Holder for a replaceable bucket tooth; 1,800 a year, three per bucket. Datum: mouth line on the lip's inner face.

The lip is 20 mm wear plate of 450 HB, up to 21.3 as delivered, its outer face 20 below. It runs from 28 ahead to 92 back, bevelled 30° inside to a 4 mm land. The floor sheet starts 50 back; a side wall stands 36 mm from the holder's centreline. Welders need room beside it.

The tooth's socket is 40.8 wide, 107 ahead at its floor and 43 at its mouth. Its wedge faces lie 38.5 and 25.5 below at 104 ahead, opening rearward by 3° and 21.5°.

A 12 mm cross pin sits 59 ahead, 25 below. A soft ring round it, 21 × 4 mm, goes in one flank and must press it rearward with 0.5 mm squeeze. New teeth may sit 1.4 mm forward.

Load: 35 kN across the tip, 187 ahead.

The nose fills the socket's wedge faces, 40 mm wide, and stops 3 mm short of its floor so the tooth can wear in. At the pin hole it is 33 mm thick, and the load 128 mm ahead gives about 690 MPa. That calls for 42CrMo4 at 35 HRC. Investment casting gives nose, hole and recess to size.

The pin hole is 14.5 mm, set 0.25 forward, which lets the pin in when a new tooth sits 1.4 mm off its seat. The 22 mm recess is 4.5 deep and set 1 mm rearward, which squeezes the ring.

Two legs straddle the lip. The lower is 26 mm thick, thins toward its end and reaches 82 back; the upper is 13.4 thick and stops at 32, 18 short of the floor sheet. The slot is 21.6 mm for the thickest plate. The legs narrow from 50 to 34 mm, which leaves 19 mm to the side wall for the torch. This steel is hard to weld: it needs preheat to about 200 °C, low-hydrogen wire and slow cooling. Much hotter would soften the lip.

The model, in CadQuery:

```python
"""Adapter. A long leg under the lip and a short one over it; the slot is relieved ahead of the lip's edge.

X points up from the lip's inner face, Y back from the mouth line.
"""

from math import radians, sin, tan
import cadquery as cq

LIP_T = 20
LIP_W = 120
LIP_AHEAD = 28
BEVEL, LAND = 30, 4
COLLAR = -40
COLLAR_R = 1
SOLE, LONG_LEG = -46, 82
CROWN, SHORT_LEG = 15, 32
ADAPTER = [(SOLE, COLLAR, 0), (6, COLLAR, 0), (CROWN, 10, 30), (CROWN, SHORT_LEG, 8), (-LIP_T / 2, SHORT_LEG, 0),
           (-LIP_T / 2, LONG_LEG, 0), (-LIP_T - 12, LONG_LEG, 8), (SOLE, 42, 40)]
ADAPTER_W, ADAPTER_R = 50, 4
LEG_W, WAIST_FROM, WAIST_TO, WAIST_R = 34, -26, 0, 30  # the legs narrow, which leaves room for two fillets beside each side plate
SLOT_PLAY, SLOT_AHEAD, SLOT_R = 1.6, 1.5, 1  # the slot takes the thickest lip plate of EN 10029 class A
NOSE_TIP, NOSE_L = -104, 66
NOSE_OUTER, NOSE_INNER = (-38.5, -3), (-25.5, 21.5)  # x at the tip and angle of each wedge face
NOSE_W, NOSE_R, TIP_R, ROOT_R = 40, 4, 4, 3
PIN_AT = (-25, -59)
WELL_R = 0.6
RECESS_D, RECESS_H, NOSE_HOLE = 22, 4.5, 14.5
RECESS_BEHIND = 1
NOSE_HOLE_AHEAD = 0.25  # passes the pin when paint and the cast fit hold a new tooth off its seat


def outline(workplane, corners):
    """A closed line through (x, y, radius) corners, the first of them sharp."""
    points = [cq.Vector(x, y) for x, y, _ in corners]
    line = workplane.moveTo(points[0].x, points[0].y)
    for i in range(1, len(corners)):
        corner, radius = points[i], corners[i][2]
        if not radius:
            line = line.lineTo(corner.x, corner.y)
            continue
        before = (points[i - 1] - corner).normalized()
        after = (points[(i + 1) % len(points)] - corner).normalized()
        half_angle = before.getAngle(after) / 2
        reach = radius / tan(half_angle)
        start, end = corner + before * reach, corner + after * reach
        middle = corner + (before + after).normalized() * (radius / sin(half_angle) - radius)
        line = line.lineTo(start.x, start.y).threePointArc((middle.x, middle.y), (end.x, end.y))
    return line.close()


def lip_section():
    """The corners of the bevelled bar, from the outer corner of its edge."""
    run = (LIP_T - LAND) / tan(radians(BEVEL))
    return [(-LIP_T, -LIP_AHEAD), (LAND - LIP_T, -LIP_AHEAD), (0, run - LIP_AHEAD), (0, LIP_W - LIP_AHEAD), (-LIP_T, LIP_W - LIP_AHEAD)]


def slot_corners():
    """The lip's outer face and bevel seat the adapter; the slot clears its edge and its inner face."""
    _, edge, crest, (_, rear), _ = lip_section()
    ahead, over = SLOT_AHEAD * tan(radians(BEVEL)), SLOT_PLAY / tan(radians(BEVEL))
    return [(-LIP_T, rear, 0), (-LIP_T, edge[1] - SLOT_AHEAD, SLOT_R), (edge[0] - ahead, edge[1] - SLOT_AHEAD, SLOT_R),
            (SLOT_PLAY, crest[1] + over, 3 * SLOT_R), (SLOT_PLAY, rear, 0)]


def on_outer_rim(edge):
    """Whether an edge runs round a flank, clear of the collar's front and of the slot."""
    center = edge.Center()
    across = edge.BoundingBox().ylen < 0.1  # the ends of the legs, or the bends of the waist
    return (center.y > COLLAR + 1
            and not -LIP_T - 1 < center.x < SLOT_PLAY + 1
            and (not across or center.y > SHORT_LEG - 1))


half = [(COLLAR, ADAPTER_W / 2, 0), (WAIST_FROM, ADAPTER_W / 2, WAIST_R), (WAIST_TO, LEG_W / 2, WAIST_R), (LONG_LEG + 1, LEG_W / 2, 0)]
side = cq.Workplane("XY", origin=(0, 0, -ADAPTER_W))
slot = outline(side, slot_corners()).extrude(2 * ADAPTER_W)
plan = outline(
    cq.Workplane("YZ", origin=(-LONG_LEG, 0, 0)), half + [(y, -z, r) for y, z, r in half[::-1]]
).extrude(2 * LONG_LEG)

adapter = (
    outline(cq.Workplane("XY", origin=(0, 0, -ADAPTER_W)), ADAPTER)
    .extrude(2 * ADAPTER_W)
    .cut(slot)
    .intersect(plan)
)
adapter = adapter.edges("not |Z").filter(on_outer_rim).fillet(ADAPTER_R)
adapter = adapter.faces("<Y").edges().fillet(COLLAR_R)

# the nose, a wedge rounded all round but at its root
outer, inner = [[(x + run * tan(radians(angle)), NOSE_TIP + run, r) for run, r in ((NOSE_L, 0), (0, TIP_R))]
                for x, angle in (NOSE_OUTER, NOSE_INNER)]
nose = (
    outline(cq.Workplane("XY", origin=(0, 0, -NOSE_W / 2)), outer + inner[::-1])
    .extrude(NOSE_W)
    .faces("|Z").edges("not >Y").fillet(NOSE_R)
)
root = cq.selectors.BoxSelector(
    (SOLE + 2, COLLAR - 0.1, -NOSE_W / 2 - 1), (4, COLLAR + 0.1, NOSE_W / 2 + 1)
)
adapter = adapter.union(nose).edges(root).fillet(ROOT_R)

# the pin's hole and the recess round it
pin_hole = (
    cq.Workplane("XY", origin=(PIN_AT[0], PIN_AT[1] - NOSE_HOLE_AHEAD, -NOSE_W))
    .circle(NOSE_HOLE / 2)
    .extrude(2 * NOSE_W)
)
recess = (
    cq.Workplane("XY", origin=(PIN_AT[0], PIN_AT[1] + RECESS_BEHIND, NOSE_W / 2))
    .circle(RECESS_D / 2)
    .extrude(-RECESS_H)
    .faces("<Z").edges().fillet(WELL_R)
)

result = adapter.cut(pin_hole).cut(recess)
```
